Each bass drum stands on two spurs, and this is the upper section of one: 20,000 a year. Its top end is pressed into a 22 mm deep socket for a 14 mm tube and held by a 4 mm pin right through, 12 mm from the tube's end. Its lower end is pressed 24 mm into a clamp and pinned, again 12 mm from the end. A 10.5 mm steel rod slides inside the lower end. It sits 56 mm deep as set, and must push in at least 40 mm further. The lower section has to point 11° outward from the socket's axis, to widen the drum's stance. Both pins lie in the plane of this bend, and the lower one enters from the side that faces away from the drum, which is the inside of the bend. The floor pushes up with 150 N at a foot 108 mm to the side of the socket's mouth.

A rod has to telescope inside, so this is a tube: mild steel, 14 × 1.5 mm, with an 11 mm bore that leaves the rod 0.25 mm all round. It is cut, bent, drilled and chromed.

The floor's push bends it most at the socket's mouth: 150 N × 108 mm = 16 Nm. The section modulus is 167 mm³, so the stress is 97 MPa, well under the steel's 235.

The upper straight is 42 mm to the knee, enough for the socket and a short run before the bend. The bend's radius is three diameters, 42 mm, so the tube keeps its shape. From the knee to the lower end is 100 mm, and the rod can slide in until it meets the knee. The upper pin passes through both walls. The lower hole goes through one wall only, because a full pin would block the rod.

The model, in CadQuery:

```python
"""Spur tube. Its top end lies at x = 28, not at the origin; x runs down the socket's axis and y points outward."""

from math import cos, radians, sin, tan
import cadquery as cq

PIN_D = 4
PIN_IN = 12
SPUR_SPLAY = 11
SPUR_KNEE = 70
SPUR_SHIN = 100
SPUR_D = 14
SOCKET_FLOOR = 28


def cosd(angle):
    return cos(radians(angle))


def sind(angle):
    return sin(radians(angle))


def polar(r, angle, z=0):
    return cq.Vector(r * cosd(angle), r * sind(angle), z)


SPUR_PATH = [(SOCKET_FLOOR, 0), (SPUR_KNEE, 0), (SPUR_KNEE + SPUR_SHIN * cosd(SPUR_SPLAY), SPUR_SHIN * sind(SPUR_SPLAY))]
SPUR_BEND, SPUR_WALL = 42, 1.5
SPUR_END = cq.Plane(origin=(*SPUR_PATH[-1], 0), xDir=polar(1, SPUR_SPLAY + 90), normal=polar(1, SPUR_SPLAY))

# Centre line, with the knee rounded
setback = SPUR_BEND * tan(radians(SPUR_SPLAY / 2))
path = (
    cq.Workplane("XY")
    .moveTo(*SPUR_PATH[0])
    .lineTo(SPUR_KNEE - setback, 0)
    .tangentArcPoint((SPUR_KNEE + setback * cosd(SPUR_SPLAY), setback * sind(SPUR_SPLAY)), relative=False)
    .lineTo(*SPUR_PATH[-1])
)

tube = (
    cq.Workplane("YZ", origin=(SOCKET_FLOOR, 0, 0))
    .circle(SPUR_D / 2)
    .circle(SPUR_D / 2 - SPUR_WALL)
    .sweep(path)
)

# Pin hole through both walls at the socket end
socket_pin = (
    cq.Workplane("XZ", origin=(SOCKET_FLOOR + PIN_IN, 0, 0))
    .circle(PIN_D / 2)
    .extrude(SPUR_D, both=True)
)

# Pin hole through one wall at the far end
end_pin = (
    cq.Workplane(
        cq.Plane(
            origin=SPUR_END.toWorldCoords((SPUR_D / 2, 0, -PIN_IN)),
            xDir=(0, 0, 1),
            normal=SPUR_END.xDir * -1,
        )
    )
    .circle(PIN_D / 2)
    .extrude(2.5)
)

result = tube.cut(socket_pin).cut(end_pin)
```
